- Hand knob that feeds one jaw of a lathe steady rest. It runs on a fixed sleeve and turns a screw inside it.
- Datum: frame boss face, outward.
- Sleeve: external 7/8-14 UNF, right-hand, from 0 to 23.5.
- The knob's nose works from 0.3 to 14.1. Nothing may reach past 75.
- Feed screw: collar 14 across and 3 thick, then a 7.98 shank 12.5 long. The collar's front face must be 30 behind the nose.
- A 3 × 18 dowel joins knob and shank, 7.5 behind the collar. It is loose in the shank and must be held by the knob.
- A split ring of 2.5 wire, 26.5 inside, sits 3.5 behind the nose.
- 500 N thrust outward on the collar; under 0.3 N m by oily hand.
- 3,000 yearly.

Everything here is round, so it is turned from free-cutting steel bar. Nose, thread and hub bore are cut in one chucking to keep the screw in line with the sleeve.

The cavity is 33 mm deep, which puts the 3 mm collar's front face 30 mm behind the nose. Its last 3 mm or so is relieved for the threading tool. The floor is 4 mm thick round the hub, and the collar bears on it with 500 N / 104 mm² = 4.8 MPa.

The body is 31 mm across and 37 mm long, with two knurled bands for oily fingers. The nose is 28 mm; under the ring's groove 2.1 mm of wall is left over the thread.

An 18 mm hub, 8.5 mm long, matches the dowel's length and gives it 5 mm of steel on each side of the 8 mm bore. Its hole is 2.99 mm, to grip. With the hub, the knob ends 59.6 mm out at most.

The part in build123d (millimetres):

```python
"""Knob. Z = 0 is the end of its nose, which works 0.3 to 14.1 out from the boss face; Z points outward."""

from build123d import *

SLEEVE_THREAD = 22.225
DRIVE = 0.01  # dowel holes in steel are reamed so much under
BREAK = 0.5  # chamfer of turned edges
KNOB_D, KNOB_L, KNOB_EDGE, NOSE_D = 31, 37, 3.5, 28
KNURL_START, GROOVE_Z, GROOVE_W, GROOVE_R, GROOVE_DEPTH = 8, 23, 3, 2, 0.7  # two bands with a groove between them
KNURL_TEETH, KNURL_ROW, KNURL_DEPTH = 52, 1.5, 0.35  # a rolled diamond knurl
DIAMOND_W, DIAMOND_L, DIAMOND_H, DIAMOND_FLANK = 1.8, 2.9, 0.4, 35
HUB_D, HUB_L, HUB_EDGE = 18, 8.5, 1.2
KNOB_PIN_D = 3
KNOB_PIN_Z = 40.5
CAVITY_L, KNOB_RELIEF_D, KNOB_RELIEF_W = 33, 22.8, 3.15
RING_D, RING_WIRE, RING_Z = 29, 2.5, 3.5  # a split wire ring, sprung into a groove of the knob's nose
RING_GROOVE_R = 1.5
SHANK_D = 8
KNURL_BANDS = ((KNURL_START, GROOVE_Z - GROOVE_W / 2), (GROOVE_Z + GROOVE_W / 2, KNOB_L - KNOB_EDGE))


def turned(*outline):
    """A piece turned about Z from its half section, given as (diameter, z)."""
    with BuildPart(mode=Mode.PRIVATE) as piece:
        with BuildSketch(Plane.XZ):
            Polygon(*[(d / 2, z) for d, z in outline], align=None)
        revolve(axis=Axis.Z)
    return piece.part


def knurl(low, high):
    """The diamonds of one band, in staggered rows; the first and last rows are halves."""
    with BuildPart(mode=Mode.PRIVATE) as diamond:
        with BuildSketch(Plane.YZ.offset(KNOB_D / 2 - DIAMOND_H)):
            Polygon((DIAMOND_W / 2, 0), (0, DIAMOND_L / 2), (-DIAMOND_W / 2, 0), (0, -DIAMOND_L / 2))
        extrude(amount=DIAMOND_H, taper=DIAMOND_FLANK)
    whole, steps = diamond.solid(), int((high - low) / KNURL_ROW)
    rows = [whole.split(Plane.XY, Keep.TOP), *[whole] * (steps - 1), whole.split(Plane.XY, Keep.BOTTOM)]
    return [Pos(Z=low + k * (high - low) / steps) * turn * shape for k, shape in enumerate(rows) for turn in PolarLocations(0, KNURL_TEETH, k * 180 / KNURL_TEETH)]


step, end, root = (KNOB_D - NOSE_D) / 2, KNOB_L + HUB_L, KNOB_D - 2 * KNURL_DEPTH
with BuildPart() as knob:
    add(turned((SLEEVE_THREAD, 0), (NOSE_D - 2 * BREAK, 0), (NOSE_D, BREAK), (NOSE_D, KNURL_START - step), (KNOB_D, KNURL_START),
               (KNOB_D, KNOB_L), (HUB_D, KNOB_L), (HUB_D, end), (SHANK_D, end), (SHANK_D, CAVITY_L),
               (KNOB_RELIEF_D, CAVITY_L), (KNOB_RELIEF_D, CAVITY_L - KNOB_RELIEF_W), (SLEEVE_THREAD, CAVITY_L - KNOB_RELIEF_W)))
    for z, radius in ((KNOB_L, KNOB_EDGE), (end, HUB_EDGE)):
        fillet(knob.edges().filter_by_position(Axis.Z, z, z).sort_by(SortBy.LENGTH)[-1], radius)
    with Locations((0, 0, RING_Z)):
        Torus((RING_D - RING_WIRE) / 2 + RING_GROOVE_R, RING_GROOVE_R, mode=Mode.SUBTRACT)
    with Locations((0, 0, KNOB_PIN_Z)):
        Cylinder((KNOB_PIN_D - DRIVE) / 2, KNOB_D, rotation=(0, 90, 0), mode=Mode.SUBTRACT)
    for low, high in KNURL_BANDS:
        add(turned((root, low), (KNOB_D + 1, low), (KNOB_D + 1, high), (root, high)), mode=Mode.SUBTRACT)
    with Locations((0, 0, GROOVE_Z)):
        Torus(KNOB_D / 2 - GROOVE_DEPTH + GROOVE_R, GROOVE_R, mode=Mode.SUBTRACT)
    add([diamond for band in KNURL_BANDS for diamond in knurl(*band)])

result = knob.part
```
